This panel closes the rear of a sealing machine's hollow base, where two pneumatic yokes move. A fitter must still reach in to set the cylinders' speeds. The datum is the middle of the panel's lower edge, with x to the right as seen from the machine's front.

- The base is 370 mm wide and its sides are 96 high; they end 2 mm short of the chamber's rear face, which the panel may not pass.
- Four speed controllers have their adjusting screws at x −39 and −50, between 52 and 87 up, and 37 to 90 mm inside the panel.
- A removable guard, 182 × 84, covers the way in. It is centred 53 up and held from outside by M4 screws on 110 × 70.
- An 8 mm vacuum hose leaves at x 104, 54 up, in a grommet for a 12 mm hole.
- The panel shares the chamber's weight, about 310 N, with the other sides.
- Yearly need: 100.

A flat blank is enough here, since the sides already have the bends. It is laser cut from 2 mm DC01, welded across the ends of both sides and powder coated with them. Being 370 wide, it covers their cut ends, and its 2 mm fill the depth that they leave.

- The opening of 170 × 54 lets a hand in to the speed controllers. The upper two lie 7 mm above its top edge and are reached at a slant.
- The opening stops at 80 mm to leave a 16 mm strip above it. The upper guard screws run along the middle of this strip, with 5.3 mm of steel on either side of each 5.4 mm hole.
- The guard's four holes take M4 clinch nuts, because the guard is screwed on from outside and no spanner can be held behind it.
- The 12 mm hole for the hose's grommet lies 7 mm beyond the guard's edge, so the guard comes off with the hose in place.

The part in OpenSCAD (millimetres):

```openscad
// Skirt back.

$fn = 96;

WIDTH = 370;
FOOT_H = 10;
SKIRT_H = 96;
SKIRT_T = 2;
BASE_T = 2;  // the plate that closes the skirt from below
SKIRT_Z = FOOT_H + BASE_T;
HALF = WIDTH / 2;
FLOOR_Z = SKIRT_Z + SKIRT_H + SKIRT_T;
OPENING_W = 170;  // in the skirt's back
OPENING_H = 54;
OPENING_Z = 65;
GUARD_SCREWS = [110, 70];
REAR_HOSE_X = 104;  // the chamber hose leaves beside the guard
REAR_HOLE_D = 12;
VACUUM_DROP = 44;

module rounded(w, h, r) {
    offset(r) square([w - 2 * r, h - 2 * r], center = true);
}

rotate([90, 0, 0])
linear_extrude(SKIRT_T)
difference() {
    translate([-HALF, 0]) square([WIDTH, SKIRT_H]);

    translate([0, OPENING_Z - SKIRT_Z]) {
        rounded(OPENING_W, OPENING_H, 10);
        for (x = [-1, 1], z = [-1, 1])
            translate([x * GUARD_SCREWS[0] / 2, z * GUARD_SCREWS[1] / 2])
                circle(d = 5.4);  // M4 clinch nuts
    }

    translate([REAR_HOSE_X, FLOOR_Z - VACUUM_DROP - SKIRT_Z])
        circle(d = REAR_HOLE_D);
}
```
